We need the stator core for a two-pole, 2.2 kW single-phase motor. It holds the windings and carries their field round the rotor.

Measure from the shoulder in the grey-iron frame. A 140 mm H7 seat runs 133 mm rearward from it. The rotor, 74.3 mm across and 120 mm long, starts level with the shoulder and needs 0.35 mm of air all round.

Coil sides lie at 24 places, 15° apart, the first 7.5° above horizontal. Sixteen hold 25 turns of two 1.06 mm wires, eight hold 52 turns of one 1.0 mm wire. The wires go in from the bore. Each place is lined with 0.25 mm film and closed by a strip 5.2 mm wide and 1 mm thick. Copper should fill less than half of the lined space.

Flux is 6.0 mWb per pole at 50 Hz. A jammed machine puts 25 N·m on the frame seat. Yearly need: 20,000.

The field alternates at 50 Hz, so solid iron would heat up with eddy currents. I stack 240 interlocked sheets of 0.5 mm M400-50A, punched in a progressive die, to 120 mm, the rotor's length.

The bore is 75 mm, for the 0.35 mm gap. The slots end at a radius of 53.9 mm, which leaves a 16.1 mm yoke. Half the flux crosses it: 3.0 mWb / (16.1 x 120 mm) = 1.55 T, which is high but usable. The slots widen outward, so the teeth keep one width of about 4.3 mm and no neck saturates first.

A lined slot has about 92 mm² for wire. The larger load, 50 wires of 0.88 mm², fills 48% of it. The 2.6 mm mouth lets the wires in singly, while lips 1.6 mm wide on each side hold the closing strip.

The back is ground to 140.08 mm, a press fit. A jam puts 25 N·m / 0.07 m = 357 N round the seat; the grip is to be tested.

The part in CadQuery (millimetres):

```python
"""Stator core, built along the motor's axis: X runs rearward, Z up, and the frame's shoulder is at x = 77."""

import math
import cadquery as cq

CORE_X = 77
CORE_L = 120
STATOR_D = 140
STATOR_BORE = 75
SLOTS, SLOT_TOP, SLOT_CENTRE, SLOT_R, SLOT_MOUTH = 24, 38.7, 49.6, 4.3, 2.6
SLOT_ANGLES = [360 * (k + 0.5) / SLOTS for k in range(SLOTS)]


def polar(r, angle):
    return r * math.cos(math.radians(angle)), r * math.sin(math.radians(angle))


def lean(depth, angle):
    return depth * math.tan(math.radians(angle))


def slot():
    """A stator slot between parallel teeth, lying along the first axis, with its mouth."""
    u, v = polar(SLOT_R, 90 + 180 / SLOTS)
    half = v - lean(SLOT_CENTRE + u - SLOT_TOP, 180 / SLOTS)
    mouth = SLOT_MOUTH / 2
    return (
        cq.Workplane("YZ", origin=(CORE_X, 0, 0))
        .moveTo(0, -mouth)
        .lineTo(SLOT_TOP, -mouth)
        .lineTo(SLOT_TOP, -half)
        .lineTo(SLOT_CENTRE + u, -v)
        .threePointArc((SLOT_CENTRE + SLOT_R, 0), (SLOT_CENTRE + u, v))
        .lineTo(SLOT_TOP, half)
        .lineTo(SLOT_TOP, mouth)
        .lineTo(0, mouth)
        .close()
        .extrude(CORE_L)
    )


core = (
    cq.Workplane("YZ", origin=(CORE_X, 0, 0))
    .circle(STATOR_D / 2 + 0.04)
    .circle(STATOR_BORE / 2)
    .extrude(CORE_L)
)
cutter = slot()
for a in SLOT_ANGLES:
    core = core.cut(cutter.rotate((0, 0, 0), (1, 0, 0), a))

result = core
```
